- Carries the foot of a drop-out fuse carrier, lets it fall 150 degrees, and lets a lineman lift it out with a stick.
- Datum: the mid-point between two M6 bolts, 15 mm apart, on the steel bracket behind.
- The carrier's toggle is 47 mm wide. Its 12 mm journals turn 43 mm ahead and 33 mm below. Flats leave them 9.5 mm thick, and line up with an upward exit only near the hanging position.
- Exhaust thrust lifts the toggle. It must stop when its shoulders reach 25 mm above the datum.
- At full fall the toggle's arms need stops, 3 mm ahead of the journals and about 28 mm below. The knock is an estimated 130 N·m.
- A contact, 44.4 mm wide, stands inside on the M6 bolts.
- Room: 57.7 mm between spacers. A copper strap passes 34 mm below.
- Outdoors; 3,000 a year.

The journals must lift out when the carrier hangs, and never when it is shut. Each cheek therefore has a keyhole: a 12.6 mm seat under a 10.5 mm neck. The 9.5 mm flats pass the neck, the full 12 mm does not. A 14 mm entry above each hook opens to the front, and flanges flared 25 degrees lead the toggle in.

The part is 4 mm S355, folded in a progressive die, because the cheeks are deep and close together. It is welded to the bracket and galvanised.

- **Width:** 57 mm outside, to pass the spacers, and 49 inside. Welding may draw each cheek in by 0.5 mm, and zinc adds 0.085 a face. That leaves 49 - 47 - 1 - 0.17 = 0.8 mm of play.
- **Hood:** ends 0.5 mm short of each cheek and is welded to both, which ties them together. Its underside at 25 mm stops the toggle after 2 mm of lift. In round seats the shut journals would jam between neck and hook after about 1.5 mm, and take the thrust themselves. Each 12.6 mm seat is therefore drawn out 2 mm upward, to 14.6 mm. The neck starts 2 mm higher with it, so the journals would jam only after about 1.5 + 2 = 3.5 mm, and the hood stops the toggle first.
- **Stop tabs:** bent inward under the hooks. Each takes 130 / 0.028 / 2 = 2.3 kN on its front edge.
- **Web:** ends 22 mm below the bolts, clear of the strap.

The part in build123d (millimetres):

```python
"""Hinge."""

from math import cos, radians, sin
from build123d import *

M6_HOLE = 6.6
CONTACT_BOLT_Y = 7.5
HINGE_T, HINGE_W, HOOD_Z, HOOD_L, NOSE_X, NOSE_Z = 4, 57, 29, 50, 85, -5
JOURNAL = (43, -33)
JOURNAL_D = 12
SLOT_W = 12.6
HOOK_R = 27
ENTRY = 14
SLOT_NECK = 10.5
RECOIL = 2  # rise of the toggle to the hood
STOP_X = 3
STOP_Z = -22
STOP_W = 21


def polar(start, length, angle):
    return start[0] + length * cos(radians(angle)), start[1] + length * sin(radians(angle))


def bent(points, thickness, radius):
    """Section of a bent strip; the metal lies left of the line."""
    with BuildSketch() as section:
        with BuildLine():
            FilletPolyline(*points, radius=radius)
            offset(amount=thickness, side=Side.LEFT)
        make_face()
    return section.sketch


def flange(points, angle):
    """A flange of the hinge, bent toward +z from an edge along x; the first two points are its root."""
    axis = Axis((0, 0, HINGE_T), (1, 0, 0))
    with BuildPart() as flat:
        with BuildSketch():
            Polygon(*points, align=None)
        extrude(amount=-HINGE_T)
    with BuildPart() as part:
        with BuildSketch(Plane.XZ):
            with Locations(points[0]):
                Rectangle(points[1][0] - points[0][0], HINGE_T, align=(Align.MIN, Align.MAX))
        revolve(axis=axis, revolution_arc=angle)
        add(flat.part.rotate(axis, angle))
    return part.part


(x, z), w, bend, relief = JOURNAL, HINGE_W / 2, 2 * HINGE_T, HINGE_T
chin, chin_l, chin_angle = (NOSE_X - 28, NOSE_Z), 30, 26
tip = polar(chin, chin_l, chin_angle)
front, rear, seat = x + SLOT_W / 2, x + SLOT_W / 2 - SLOT_NECK, z + (SLOT_W - JOURNAL_D) / 2
with BuildPart() as part:
    with BuildSketch():
        add(bent([(100, w), (0, w), (0, 0)], HINGE_T, bend))
    extrude(amount=70, both=True)
    with BuildSketch(Plane.XZ) as cheek:
        Polygon((0, -22), (bend + 1, -22), (x - 16, z - HOOK_R), (x + HOOK_R, z - HOOK_R),
                (x + HOOK_R, NOSE_Z - ENTRY), (front, NOSE_Z - ENTRY), (front, seat), (rear, seat), (rear, NOSE_Z),
                chin, tip, polar(tip, 3, chin_angle + 90), (HOOD_L, HOOD_Z), (bend + 1, HOOD_Z),
                (bend + 1, HOOD_Z - bend - relief), (0, HOOD_Z - bend - relief), align=None)
        for corner, radius in (((x + HOOK_R, z - HOOK_R), 19), ((x + HOOK_R, NOSE_Z - ENTRY), 10),
                               ((front, NOSE_Z - ENTRY), 3), ((rear, NOSE_Z), 3)):
            fillet(cheek.vertices().sort_by_distance((*corner, 0))[0], radius)
        with Locations((x, seat + RECOIL / 2)):  # tall enough for the hood to stop the toggle before the neck does
            SlotOverall(SLOT_W + RECOIL, SLOT_W, rotation=90, mode=Mode.SUBTRACT)
        with Locations((x + STOP_X + relief, z + STOP_Z)):
            Rectangle(HOOK_R + relief, bend, align=Align.MAX, mode=Mode.SUBTRACT)
    extrude(amount=-w, mode=Mode.INTERSECT)
    with Locations(Plane((x + STOP_X, w - HINGE_T, z + STOP_Z), (-1, 0, 0), (0, -1, 0))):
        add(flange([(0, 0), (STOP_W, 0), (STOP_W, 5), (0, 5)], 90))  # stop tab
    with Locations(Pos(chin[0], w, chin[1]) * Rot(0, -chin_angle, 0) * Rot(-90, 0, 0)):
        add(flange([(5, 0), (chin_l, 0), (chin_l - 1, 10), (chin_l - 6, 10)], 25))  # lead-in for the toggle
    with Locations(Plane((HINGE_T, 0, HOOD_Z - bend), (0, 1, 0), (1, 0, 0))):
        neck, edge = w - bend - relief, w - HINGE_T - 0.5
        add(flange([(0, 0), (neck, 0), (edge, 3), (edge, HOOD_L - bend), (0, HOOD_L - bend)], 90))  # hood
        Box(neck, relief, HINGE_T, align=(Align.MIN, Align.MAX, Align.MAX))
    mirror(about=Plane.XZ)
    with Locations(Plane.YZ):
        with GridLocations(2 * CONTACT_BOLT_Y, 0, 2, 1):
            Hole(M6_HOLE / 2)

result = part.part
```
